A servo needs a deck between motor and gears. Datum: its seat on the case, middle; z up, x lengthwise.

- Surround: cover skirt, inside 62.6 x 26.8. Cover posts clamp the corners at z 4.7; screws 2.2 at (±29, ±11.1) pass into 4.6 case channels. Cover dowels 2.5 at (-10.6, ±11.1), hanging from wall ribs 2.7 thick that end round about them at z 2.6.
- x -18.8, above: bearing 7 x 14 x 3.5, inside a wheel, both from z 6.9, about 550 N; stop pin 2 mm at radius 9, down to 3.15, stopped 95° either side of -x, 436 N. Below: potentiometer 13 x 12 x 5.5, boss 6 x 2, 4 mm shaft passing up, two 2.2 screws 16.8 apart.
- x -1.8: bush 6 x 2.4 from z 0.9; wheel 25.2 across, z 3.45 to 4.95.
- x 13.2, below: motor, boss 6.4, M3 screws 17 apart; its 6 mm pinion reaches z 5.6 and meets that wheel. Above: fixed shaft, foot 2.5 x 4, entering at z 10.9, inside a turning hat of 13 bore.

10,000 yearly.

Every axis of the gearbox starts on this piece, so I make it as one moulding in PA6-GF30; separate brackets would add their errors to the gear centres.

The plate is 2.5 mm thick with a raised rim. A hollow pedestal carries the bearing on a 7.06 mm spigot, a 0.06 mm press, and lets the potentiometer's shaft through. Two stop ribs 3.6 mm thick, braced behind the pin, run out from it. Each brace is 4.8 mm long, which leaves 0.3 mm of room between its outer corner and the cover's rib over the dowel. At 5.4 mm the corner would run up to 0.15 mm into that rib, and the cover wouldn't go on freely.

Over the motor rises a tower. Its 6.5 mm bore centres the motor's boss and houses the pinion; its solid top grips the fixed shaft over 4 mm. It is 10 mm across at the foot and steps to 6.4 mm, inside the hat. A window lets the wheel reach the pinion. It leans 3°, so two mould halves shut on the slope and no side slide is needed.

Below are four pegs for the case channels, and a frame and two screw bosses for the potentiometer. The sprue enters there too, and its clipped stub hangs free.

The part in CadQuery (millimetres):

```python
"""Deck. Its seat on the case, z 0 in the brief, lies at z 34.8 here; x and y are the same."""

import math
import cadquery as cq

LENGTH = 65.8
WIDTH = 30
CASE_TOP = 35.3
DRAFT = 0.6  # on the moulded walls
LEAD_IN, JOINT_GAP = 0.3, 0.1
DOWEL_X = -10.6
DOWEL_PITCH = 22.2
DOWEL_D = 2.5
GROOVE_H = 0.6
SPIGOT_INSET = 1.7
SCREW_INSET = 3.9
PEG_D = 4.2
PEG_H = 3
POST_R = 2.3
SCREW_D = 2.2
SCREW_CLEAR = 2.4
SCREW_PILOT = 1.9
SCREW_X, SCREW_Y = LENGTH - 2 * SCREW_INSET, WIDTH - 2 * SCREW_INSET


class Gear:
    def __init__(self, module, teeth, shift, face):
        self.module, self.teeth, self.shift, self.face = module, teeth, shift, face


MOTOR_PINION, WHEEL_A = Gear(0.3, 17, 0.5, 3), Gear(0.3, 83, -0.5, 1.5)
PINION_A = Gear(0.4, 15, 0.3, 2.7)
PINION_B, WHEEL_C = Gear(0.4, 15, 0.3, 4), Gear(0.4, 60, -0.3, 3)
PINION_C, OUTPUT_WHEEL = Gear(0.5, 21, 0.3, 6.3), Gear(0.5, 47, -0.3, 6.5)
TIP_ROOM = 0.25
END_FLOAT = 0.2
BORE_CHAMFER = 0.15
THRUST_H = 0.1
HAT_H = 7.8
HAT_ROOF = 2
FOOT_D, FOOT_L = 2.5, 4  # the tower shaft's foot
BUSH_D, BUSH_H, BUSH_FLOOR = 6, 2.4, 0.9
OUTPUT_X = -18.8
OUTPUT_Z = 41.7
LOWER_BORE = 7
BEARING_W = 3.5
SEAT_PRESS = 0.06  # each bearing on its moulded seat
RELIEF_H = 0.2
TRAVEL = 95
STOP_R = 9
STOP_PIN_D = 2
DECK_RIB_T = 3.6
STOP_BRACE_L = 4.8  # clears the cover's rib over the dowel by 0.3
STOP_GAP = 0.3
DECK_T, DECK_RIM_W, DECK_RIM_H, DECK_RIM_GAP = 2.5, 1.2, 2.2, 22
PLINTH_D, PEDESTAL_D, PEDESTAL_BORE, CENTRE_BOSS_D = 13, 8.8, 4.4, 10
TOWER_D, TOWER_H, TOWER_NECK_D, TOWER_BORE, TOWER_ROOM_H = 10, 5.3, 6.4, 6.5, 6
WINDOW_LEAN = 3  # of the tower's window, where the mould's halves shut on each other
GATE_X, GATE_D, GATE_TAPER = -6, 3, 1.5  # the sprue is clipped level with the screw bosses, and its stub hangs free in the bay
MOTOR_SCREW_PITCH = 17
MOTOR_SCREW_CLEAR = 3.4
MOTOR_RECESS_D = 6.2
MOTOR_RECESS_H = 0.5
POT_L, POT_W, POT_H, POT_BOSS_D, POT_BOSS_H = 13, 12, 5.5, 6, 2
POT_SCREW_PITCH = 16.8
POT_SCREW_L = 6
POT_NIP = 0.2
POT_FRAME_W, POT_FRAME_H = 1.2, 2


def centres(pinion, wheel):
    return pinion.module * (pinion.teeth + wheel.teeth) / 2


def tip_d(gear):
    return gear.module * (gear.teeth + 2 + 2 * gear.shift)


CENTRE_X = OUTPUT_X + centres(PINION_C, OUTPUT_WHEEL)
MOTOR_X = CENTRE_X + centres(MOTOR_PINION, WHEEL_A)
SKIRT_Z = CASE_TOP + JOINT_GAP  # the skirt stays off the middle case, so that the screws clamp the deck
DECK_Z = SKIRT_Z - GROOVE_H
DECK_FLOOR = DECK_Z + DECK_T
DECK_TOP = DECK_FLOOR + DECK_RIM_H
DECK_BUSH_Z = DECK_Z + BUSH_FLOOR
WHEEL_A_Z = DECK_BUSH_Z + BUSH_H + END_FLOAT / 4 + THRUST_H
PINION_A_TOP = WHEEL_A_Z + WHEEL_A.face + PINION_A.face
PINION_C_Z = PINION_A_TOP + END_FLOAT / 4
TRAIN_TOP = PINION_C_Z + PINION_C.face + WHEEL_C.face + THRUST_H
WHEEL_B_Z = TRAIN_TOP - PINION_B.face - HAT_H
TOWER_TOP = WHEEL_B_Z + HAT_H - HAT_ROOF - THRUST_H - END_FLOAT / 2
SLOPE = math.tan(math.radians(DRAFT))


def level(z, x=0):
    return cq.Workplane("XY", origin=(x, 0, z))


def cone(x, z, foot_r, top_r, height):
    """An upright cone whose foot is centred at x, 0, z."""
    return cq.Workplane(obj=cq.Solid.makeCone(foot_r, top_r, height, cq.Vector(x, 0, z)))


def inset_outline(inset):
    """The case's outline drawn in by inset, its corners round about the case screws."""
    return cq.Sketch().rect(LENGTH - 2 * inset, WIDTH - 2 * inset).vertices().fillet(SCREW_INSET - inset)


def corner_posts():
    """A block in each corner, rounded about its case screw."""
    return (
        cq.Sketch()
        .rarray(SCREW_X + 2 * POST_R, SCREW_Y + 2 * POST_R, 2, 2)
        .rect(4 * POST_R, 4 * POST_R)
        .reset()
        .vertices()
        .fillet(POST_R)
    )


def stop_ribs(inner, outer, thickness, height):
    """The two ribs that the stop pin meets at the ends of its travel, each braced behind the pin."""
    spread = 2 * height * SLOPE  # the sizes hold at the top, and the draft widens the foot
    ribs = []
    for side in (1, -1):
        plane = level(DECK_FLOOR, OUTPUT_X).transformed(rotate=(0, 0, 180 - side * TRAVEL))
        rib = (
            cq.Workplane(plane.plane)
            .moveTo((inner + outer) / 2, -side * (STOP_PIN_D + thickness) / 2)
            .rect(outer - inner + spread, thickness + spread)
            .extrude(height, taper=DRAFT)
        )
        brace = (
            cq.Workplane(plane.plane)
            .moveTo(STOP_R, -side * (STOP_PIN_D + STOP_BRACE_L) / 2)
            .rect(thickness + spread, STOP_BRACE_L + spread)
            .extrude(height, taper=DRAFT)
        )
        ribs.append(rib.union(brace))
    return ribs[0].union(ribs[1])


def round_edges(body, diameter, height):
    """The full circles of that diameter at that height."""
    return body.edges("%CIRCLE").filter(
        lambda e: e.IsClosed() and abs(2 * e.radius() - diameter) < 1e-4 and abs(e.Center().z - height) < 1e-4
    )


def pinion_room():
    """The bore under the tower, which centres the motor and houses its pinion."""
    lead_in = cone(MOTOR_X, DECK_Z, TOWER_BORE / 2 + LEAD_IN, TOWER_BORE / 2, LEAD_IN)
    return lead_in.union(
        cone(MOTOR_X, DECK_Z, TOWER_BORE / 2, TOWER_BORE / 2 - TOWER_ROOM_H * SLOPE, TOWER_ROOM_H)
    )


def wheel_a_room():
    """Wheel A drops in between pedestal and tower; this room opens the tower's window, and leans more over its height."""
    lean, radius = math.tan(math.radians(WINDOW_LEAN)), tip_d(WHEEL_A) / 2 + TIP_ROOM
    middle, window_top = WHEEL_A_Z + WHEEL_A.face / 2, DECK_Z + TOWER_ROOM_H
    foot_r, top_r = (radius + (z - middle) * lean for z in (DECK_FLOOR, window_top))
    window = cone(CENTRE_X, DECK_FLOOR, foot_r, top_r, window_top - DECK_FLOOR)
    rise = TOWER_TOP - window_top
    return window.union(cone(CENTRE_X, window_top, top_r, top_r + rise * SLOPE, rise))


def deck_sprue(length):
    tip_r = GATE_D / 2 - length * math.tan(math.radians(GATE_TAPER))
    return cone(GATE_X, DECK_Z - length, tip_r, GATE_D / 2, length)


deck = (
    level(DECK_Z)
    .placeSketch(inset_outline(SPIGOT_INSET))
    .extrude(DECK_TOP - DECK_Z, taper=DRAFT)
    .faces(">Z")
    .edges()
    .chamfer(LEAD_IN)
)

# tray inside the locating rim, open at the sides for wheel A and the cover's dowels
tray = (
    level(DECK_FLOOR)
    .placeSketch(inset_outline(SPIGOT_INSET + DECK_RIM_W))
    .extrude(DECK_RIM_H)
    .cut(level(DECK_FLOOR).placeSketch(corner_posts()).extrude(DECK_RIM_H))
    .union(level(DECK_FLOOR, CENTRE_X).rect(DECK_RIM_GAP, WIDTH).extrude(DECK_RIM_H))
)
deck = deck.cut(tray)

# pedestal for the lower bearing, stop ribs and tower
pedestal_h = OUTPUT_Z - DECK_FLOOR
stop_h = pedestal_h - STOP_GAP
seat = (
    level(OUTPUT_Z, OUTPUT_X)
    .circle((LOWER_BORE + SEAT_PRESS) / 2)
    .extrude(BEARING_W - RELIEF_H)
    .faces(">Z")
    .edges()
    .chamfer(LEAD_IN)
)
deck = (
    deck.union(cone(OUTPUT_X, DECK_FLOOR, PEDESTAL_D / 2 + pedestal_h * SLOPE, PEDESTAL_D / 2, pedestal_h))
    .union(seat)
    .union(stop_ribs(PEDESTAL_D / 2, WIDTH / 2 - SPIGOT_INSET - 0.7, DECK_RIB_T, stop_h))
    .union(cone(OUTPUT_X, DECK_FLOOR, PLINTH_D / 2 + stop_h * SLOPE, PLINTH_D / 2, stop_h))
)
for diameter, height in ((TOWER_D, TOWER_H), (TOWER_NECK_D, TOWER_TOP - DECK_FLOOR)):
    deck = deck.union(cone(MOTOR_X, DECK_FLOOR, diameter / 2, diameter / 2 - height * SLOPE, height))
deck = deck.cut(wheel_a_room()).cut(pinion_room())
deck = deck.cut(level(TOWER_TOP, MOTOR_X).circle(FOOT_D / 2).extrude(-(FOOT_L + JOINT_GAP)))
deck = round_edges(deck, FOOT_D, TOWER_TOP).chamfer(BORE_CHAMFER)
deck = deck.cut(level(DECK_FLOOR, DOWEL_X).rarray(1, DOWEL_PITCH, 1, 2).circle(DOWEL_D / 2).extrude(-DECK_T))

boss_top = DECK_BUSH_Z + BUSH_H - 0.1
deck = deck.union(level(DECK_FLOOR, CENTRE_X).circle(CENTRE_BOSS_D / 2).extrude(boss_top - DECK_FLOOR))
deck = deck.cut(level(DECK_BUSH_Z, CENTRE_X).circle(BUSH_D / 2).extrude(boss_top - DECK_BUSH_Z))
deck = round_edges(deck, BUSH_D, boss_top).chamfer(LEAD_IN)
deck = (
    deck.copyWorkplane(level(DECK_FLOOR, MOTOR_X))
    .rarray(1, MOTOR_SCREW_PITCH, 1, 2)
    .cboreHole(MOTOR_SCREW_CLEAR, MOTOR_RECESS_D, MOTOR_RECESS_H, DECK_T)
)

# underside: pegs, the potentiometer's frame and screw bosses, and the sprue's stub
peg = cq.Solid.makeCone(PEG_D / 2 - PEG_H * SLOPE, PEG_D / 2, PEG_H)
deck = deck.union(level(DECK_Z - PEG_H).rarray(SCREW_X, SCREW_Y, 2, 2).eachpoint(lambda loc: peg.moved(loc)))
deck = deck.faces("<Z").edges().chamfer(LEAD_IN)
deck = deck.cut(
    level(DECK_TOP)
    .rarray(SCREW_X, SCREW_Y, 2, 2)
    .circle(SCREW_CLEAR / 2)
    .extrude(-(DECK_TOP - DECK_Z + PEG_H))
)

pot_frame = (
    level(DECK_Z, OUTPUT_X)
    .rect(POT_L + 2 * POT_FRAME_W + 0.2, POT_W + 2 * POT_FRAME_W + 0.2)
    .extrude(-POT_FRAME_H)
    .edges("|Z")
    .fillet(POT_FRAME_W)
    .cut(level(DECK_Z, OUTPUT_X).rect(POT_L + 0.2, POT_W + 0.2).extrude(-POT_FRAME_H))
)
deck = deck.union(pot_frame)

pot_screws = level(DECK_Z - POT_H + POT_NIP, OUTPUT_X).rarray(1, POT_SCREW_PITCH, 1, 2)
pot_boss = cq.Solid.makeCone(SCREW_D, SCREW_D + POT_H * SLOPE, POT_H - POT_NIP)
deck = deck.union(pot_screws.eachpoint(lambda loc: pot_boss.moved(loc)))
deck = deck.cut(pot_screws.circle(SCREW_PILOT / 2).extrude(POT_SCREW_L + 0.5))

deck = deck.cut(level(DECK_Z, OUTPUT_X).circle(POT_BOSS_D / 2 + 0.05).extrude(POT_BOSS_H + 0.2))
rise = OUTPUT_Z + BEARING_W - DECK_Z
deck = deck.cut(cone(OUTPUT_X, DECK_Z, PEDESTAL_BORE / 2 + rise * SLOPE, PEDESTAL_BORE / 2, rise))
deck = round_edges(deck, POT_BOSS_D + 0.1, DECK_Z).chamfer(LEAD_IN)
deck = deck.union(deck_sprue(POT_H - POT_NIP))

result = deck
```
